One wrist joint of a robot arm needs its body: a barrel holding the drive, with a mouth at its side for the next joint. z = 0 is the barrel's front face.

- **Drive, from the front:** a reducer of 80 mm diameter, its back at z = 39, then a motor flange of the same diameter up to z = 43. Twelve M3 screws on a 74 mm circle reach 6 mm further. The motor behind is 64 mm across, with a corner reaching 33.7 mm from the axis.
- **Side mouth:** axis at z = 62.85, face 56 mm from the barrel's axis. It takes a spigot 77 mm across and 8 mm long, with six radial M3 threads 4.5 mm from its shoulder, under a rubber band. The neighbour is 90 mm outside.
- **Back:** open for a 67 mm circuit board, under a 90 mm cap on a foam gasket.

Wires pass from board to mouth. Load: 70 N m any way. Rain, dust. 20 a year.

Two hollow rounds that run into each other are mostly air. Milled from a block, nearly all of it would be chips, and the inside of the branch is hard to reach. I sand cast it in A356, heat treated to T6, with cores, and machine only the fits. Cored bores keep 2 mm for that.

The barrel is 90 mm outside with a 4.5 mm wall. 70 N m on its 24,600 mm³ is 3 MPa, so the wall follows from casting. A 6.3 mm fillet blends barrel and mouth.

Inside, the 80 mm bore ends at z = 43 on a ledge 8 mm thick, which takes the twelve M3 threads. Its 68 mm opening lets the motor through.

The back rim slants by 9°. It passes 0.5 mm above the mouth and falls away on the far side, where it opens up the board. Six countersunk holes in the mouth lie in a 0.8 mm recess for the band.

CAD program (CadQuery, mm):

```python
"""Short wrist housing."""

from math import radians, tan
import cadquery as cq

CLEAR = 3.4  # M3, ISO 273, medium
SUNK_HEAD = 2.24  # ISO 10642, times the thread
LEAD = 0.5  # lead-in chamfer

WRIST_2 = 119.85
GAP = 1
REBATE = 0.8
RIM_SLOPE = 9
SUNK = 0.3  # a radial screw's head under the band's seat
CAST_STOCK, RUN_OUT = 2, 1.5  # on cored bores, and how far a mouth is bored past its land
BLEND = 0.14  # fillet between barrel and port, of the barrel's radius
OUTPUT_T = 7
CASE_SCREWS = 12
WRIST_REACH = 56  # axis to the port's face

# The port: a mouth that takes a spigot, with a ring of radial screws under a band
port_d, spigot, port_l, port_screws = 90, 77, 8, 6

# The small size of joint
screw = 3
wall = 4.5
reducer_d, reducer_l = 80, 32
case_pcd = 74
stator_d = 50
r = port_d / 2
back = OUTPUT_T + reducer_l  # the reducer's back face
seat = back + screw + 1  # where the carrier's flange lies in the housing
ledge = seat + 2 * screw + 2
carrier_d = stator_d + 14
throat = carrier_d + 4
rim = r + 0.5 - r * tan(radians(RIM_SLOPE))  # the slanted rim's middle, above the port's axis

centre = WRIST_2 - WRIST_REACH - GAP  # front face to the port's axis


def spin(*corners):
    """Revolves a half section (radius, z) about Z."""
    return cq.Workplane("XZ").polyline(corners).close().revolve(360, (0, 0, 0), (0, 1, 0))


def spin_port(*corners):
    """Revolves a half section (radius, height) about the port's axis, with the mouth at height 0."""
    return (
        cq.Workplane("XY", origin=(WRIST_REACH, 0, centre))
        .polyline([(z, radius) for radius, z in corners])
        .close()
        .revolve(360, (0, 0, 0), (1, 0, 0))
    )


def housing_skin():
    """The casting's outside: the barrel, and the port that flows into it."""
    root_r = min(r - 1, r - 4)
    flare = (r - root_r) / (WRIST_REACH - port_l)
    barrel = (
        cq.Workplane(cq.Plane(origin=(0, 0, 0), xDir=(-1, 0, 0), normal=(0, 0, 1)))
        .circle(r)
        .extrude(centre + r + 15)
    )
    neck = spin_port((0, -WRIST_REACH), (root_r, -WRIST_REACH), (root_r + flare * WRIST_REACH, 0), (0, 0))
    above_rim = (
        cq.Workplane("XY")
        .box(200, 200, 100, centered=(True, True, False))
        .rotate((0, 0, 0), (0, 1, 0), -RIM_SLOPE)
        .translate((0, 0, centre + rim))
    )
    return barrel.union(neck).edges("%BSPLINE").fillet(BLEND * r).cut(above_rim)


def housing_room():
    """The room as cored: reducer bore, ledge, motor room, and the way in from the port."""
    inside, land = r - wall, port_l + 1
    bore, throat_r, way = reducer_d / 2 - CAST_STOCK, throat / 2 - CAST_STOCK, spigot / 2 - CAST_STOCK
    wide = r - wall - 1
    neck = spin_port(
        (0, -WRIST_REACH),
        (min(wide, inside - 4), -WRIST_REACH),
        (wide, -land - RUN_OUT),
        (way, -land),
        (way, 1),
        (0, 1),
    ).cut(cq.Workplane("XY").circle(r).extrude(ledge))
    top = centre + r + 3
    core = spin(
        (0, -1),
        (bore, -1),
        (bore, seat - CAST_STOCK),
        (throat_r, seat - CAST_STOCK),
        (throat_r, ledge),
        (inside, ledge),
        (inside, top),
        (0, top),
    )
    return neck.union(core)


def cut_port(body):
    """The machined mouth: band seat, bore with its lead-in, and the countersunk radial holes."""
    band_r, bore, depth = port_d / 2 - REBATE, spigot / 2, port_l + 1
    outside = port_d / 2 + 7
    body = body.cut(spin_port((band_r, -depth), (outside, -depth), (outside, 1), (band_r, 1)))
    body = body.cut(
        spin_port((0, -depth - RUN_OUT), (bore, -depth - RUN_OUT), (bore, -LEAD), (bore + LEAD + 1, 1), (0, 1))
    )

    head_r = SUNK_HEAD * screw / 2
    head = band_r - SUNK
    bottom = head - (band_r - bore + 1)
    hole = (
        cq.Workplane("XY", origin=(WRIST_REACH - port_l / 2 - 0.5, 0, centre))
        .polyline([
            (0, bottom),
            (CLEAR / 2, bottom),
            (CLEAR / 2, head - (head_r - CLEAR / 2)),
            (head_r + 0.4, head + 0.4),
            (0, head + 0.4),
        ])
        .close()
        .revolve(360, (0, 0, 0), (0, 1, 0))
    )
    for k in range(port_screws):
        body = body.cut(hole.rotate((0, 0, centre), (1, 0, centre), k * 360 / port_screws))
    return body


bore = reducer_d / 2
part = housing_skin().cut(housing_room())
part = part.cut(
    spin(
        (0, -1),
        (bore + 2, -1),
        (bore, 1),
        (bore, seat),
        (throat / 2, seat),
        (throat / 2, ledge + 0.5),
        (0, ledge + 0.5),
    )
)
case_holes = (
    cq.Workplane("XY", origin=(0, 0, seat))
    .polarArray(case_pcd / 2, 180 / CASE_SCREWS, 360, CASE_SCREWS)
    .circle(screw / 2)
    .extrude(ledge - seat)
)
part = part.cut(case_holes)

result = cut_port(part)
```
